The lower roll shaft of a beading machine turns at 16 rpm, both ways, in a fixed tubular horn, and needs a front bearing between the horn's 90 mm bore and the shaft's 79.88 mm journal, with 0.12 mm of play. Measured from the horn's mouth, a shaft seal fills the first 10 mm, the bearing may lie anywhere from there to 150 mm in, and grease is pumped into the bore at 158 mm and has to pass through the bearing and out past the seal. The roll's middle is 300 mm in front of the mouth and is pressed down with 15 kN, the shaft's rear bearing is 460 mm behind it, and the loaded shaft slopes by 1.7 mm in 1,000; 60 bearings a year go into dusty workshops with loose scale.

This bearing carries an overhung roll at a crawl: π × 80 mm × 16 rpm is 4 m/min. A greased plain bush suits that and fits the 5 mm between journal and horn, so I turn it from CuSn12 tube.

It starts right behind the seal and is 64 mm long. Its middle then lies 418 mm from the rear bearing, and it carries 15 × 760 / 418 = 27 kN, or 6.1 MPa on the 80 × 56 mm that the groove and the end chamfers leave. The shaft's slope limits the length: 64 × 0.0017 = 0.11 mm, just inside the play. Beyond about 70 mm the journal would bind at both ends.

The outside is 90.08 mm, for a press fit. The bore is cut to 80.07 mm and closes to 80 mm in the horn.

Grease arrives from behind, so a way 4 mm wide and 1 mm deep runs the whole length along the top, while the roll force presses the journal on the bottom. A groove round the middle spreads the grease.

The model, in build123d:

```python
"""Horn bush. Its front end, on z = 0, lies 10 mm inside the horn's mouth; z runs into the horn, and +x is up."""

from build123d import *

FRONT_JOURNAL = 80
FRONT_SEAT = 90
FRONT_BUSH_L = 64
GREASE_GROOVE = 6
GREASE_WAY = 4
GREASE_DEPTH = 1
PRESS = 0.08
SEAT_GIVE = 0.01
LEAD_IN, LEAD_IN_L = 0.7, 1.5  # the chamfer by which a bush is pressed in


def outline(points, plane=Plane.XY):
    """A closed outline through (u, v) or (u, v, corner radius)."""
    with BuildSketch(plane) as sketch:
        with BuildLine():
            Polyline(*[p[:2] for p in points], close=True)
        make_face()
        for u, v, radius in (p for p in points if len(p) == 3):
            fillet(sketch.vertices().sort_by_distance((u, v, 0))[0], radius)
    return sketch.sketch


def turned(points):
    """Half the section of a round piece, through (diameter, z) or (diameter, z, corner radius)."""
    return outline([(p[0] / 2, *p[1:]) for p in points], Plane.XZ)


def block(xs, ys, zs, mode=Mode.ADD):
    """A block between two values of each of x, y and z."""
    with Locations((sum(xs) / 2, sum(ys) / 2, sum(zs) / 2)):
        Box(abs(xs[1] - xs[0]), abs(ys[1] - ys[0]), abs(zs[1] - zs[0]), mode=mode)


def grease_groove(diameter, middle):
    """A groove round a bore or a seat of the bearing that is being built."""
    revolve(turned([(diameter + 2 * a * GREASE_DEPTH, middle + b * GREASE_GROOVE / 2) for a, b in ((-1, -1), (1, -1), (1, 1), (-1, 1))]), mode=Mode.SUBTRACT)


def grease_way(bore, start, end):
    """A groove along the +x side of the bore of the bearing that is being built."""
    block((0, bore / 2 + GREASE_DEPTH), (-GREASE_WAY / 2, GREASE_WAY / 2), (start, end), Mode.SUBTRACT)


def bush(bore, seat, length, flange=None, press=PRESS):
    """A bronze bush from z = 0 on, with its flange below. It is bored oversize, and closes to its size when it is pressed in."""
    inside, outside, start = bore + press - SEAT_GIVE, seat + press, -flange[1] if flange else 0
    collar = [(flange[0], start), (flange[0], 0), (outside, 0)] if flange else [(outside - 1, 0), (outside, 0.5)]
    with BuildPart() as part:
        revolve(turned([(bore + 2, start), *collar, (outside, length - LEAD_IN_L), (outside - 2 * LEAD_IN, length), (bore + 2, length), (inside, length - 1), (inside, start + 1)]))
    return part.part


with BuildPart() as part:
    add(bush(FRONT_JOURNAL, FRONT_SEAT, FRONT_BUSH_L))
    grease_groove(FRONT_JOURNAL, FRONT_BUSH_L / 2)
    grease_way(FRONT_JOURNAL, 0, FRONT_BUSH_L)

result = part.part
```
